Foot for a round iron brace, fixing its end to the flat face of a wooden board under a table.

- The brace meets the board in a straight length of 10 mm steel rod, 24 mm long, lying parallel to the board and welded to this foot.
- The board is 22 mm thick. It is 80 mm wide across the rod at one end of the brace; at the other it ends 18 mm beyond the middle of the foot, along the rod.
- The same foot serves both ends.
- Load from a push on the table: 160 N along the board and 105 N away from it.
- It must come off with a screwdriver, with the rod in place.
- The brace is blackened after welding. Indoor use.
- Four to a table, 400 a year.

A small flat plate does this: 3 mm S355, laser-cut, which welds to the rod. It is a round-ended slot shape, 64 mm across the rod and 24 mm along it. That matches the rod's straight length and stays inside both boards.

Two countersunk holes for 4 mm wood screws lie 21 mm each side of the rod's axis. The head's rim is then 12 mm from the rod, so a screwdriver stands upright beside it. About 7 mm of plate remains outside each countersink.

When the brace pulls away, each screw takes 53 N of the 105 N. The 160 N acts at the rod's axis, 8 mm above the board, and tips the foot about its edge, 12 mm from the screws. That adds 160 × 8 / 12 = 107 N, or 53 N a screw. Each screw then holds 106 N at 16 mm from the rod's side. That is 1.7 N·m on a 24 × 3 mm section, or 47 MPa, far below the steel's yield of 355 MPa. The countersink is under 2 mm deep, so the plate keeps a cylindrical bore beneath it. The plate is symmetrical, so either end may point either way; the rod goes on the countersunk face.

CAD program (OpenSCAD, mm):

```openscad
// Brace tab.

$fn = 96;

PLATE_T = 3;
TAB_L = 64;
TAB_W = 24;
TAB_SCREWS = [-21, 21];
CLEARANCE = [[3, 3.4], [4, 4.5], [5, 5.5]];

eps = 0.01;

// Through hole with a 90 degree countersink, sunk from the top face
module countersink(screw) {
    r = lookup(screw, CLEARANCE) / 2;
    translate([0, 0, PLATE_T])
        rotate_extrude()
            polygon([
                [0, -PLATE_T - eps],
                [r, -PLATE_T - eps],
                [r, r - screw],
                [screw + eps, eps],
                [0, eps]
            ]);
}

module slot(length, width) {
    hull()
        for (y = [-1, 1] * (length - width) / 2)
            translate([0, y]) circle(d = width);
}

difference() {
    linear_extrude(PLATE_T) slot(TAB_L, TAB_W);
    for (y = TAB_SCREWS)
        translate([0, y, 0]) countersink(4);
}
```
